Inside the sheet-steel housing of a laboratory machine, removable covers need threaded points to screw against. Design the small piece that provides one. It joins permanently to the inner face of a 1.2 mm steel wall, before the housing is powder coated. The cover lies at right angles to that wall, and its M4 screw comes in from outside, with its axis 10 mm from the wall's inner face. The piece bears on the cover's inner side. When someone lifts the 12 kg machine by its housing, we assume that four of the eight points at the floor carry it: 30 N along each screw. Screws are undone at every service, so the thread must last. There are 14 in a machine, which makes 1,400 a year.

A thread cut in 1.2 mm sheet would have under two turns, so the piece must carry a nut. I use a plain angle of DC01 steel, the same 1.2 mm as the wall, because equal steel sheets spot weld well. It is laser cut and bent once, then coated with the housing.

Both legs are 17 mm and the width is 20 mm. The upright leg gives the welding electrodes a flat face. The other leg has a 5.4 mm hole for a self-clinching M4 nut, 10 mm from the wall. The nut's 7.9 mm body then ends about 3.6 mm short of the bend, so it sits on flat metal, and the hole's centre is 7 mm from the free edge.

With 30 N on the screw, the bend sees 30 × 10 / (20 × 1.2² / 6) = 63 MPa, which mild sheet carries without setting.

The part in CadQuery (millimetres):

```python
"""Lug. Its upright leg is spot welded to a wall; the flat one takes a clinch nut."""

import cadquery as cq

SHEET = 1.2
LUG_LEG, LUG_L, LUG_HOLE = 17, 20, 10               # length of each leg, width, and the hole's distance from the wall
CLINCH_HOLE = {3: 4.2, 4: 5.4}

lug = (
    cq.Workplane("XZ")
    .polyline([(0, 0), (LUG_LEG, 0), (LUG_LEG, SHEET), (SHEET, SHEET), (SHEET, LUG_LEG), (0, LUG_LEG)])
    .close()
    .extrude(LUG_L / 2, both=True)
    .edges(cq.selectors.NearestToPointSelector((0, 0, 0)))
    .fillet(2 * SHEET)
    .edges(cq.selectors.NearestToPointSelector((SHEET, 0, SHEET)))
    .fillet(SHEET)
)
lug = lug.cut(cq.Workplane("XY").center(LUG_HOLE, 0).circle(CLINCH_HOLE[4] / 2).extrude(SHEET))

result = lug
```
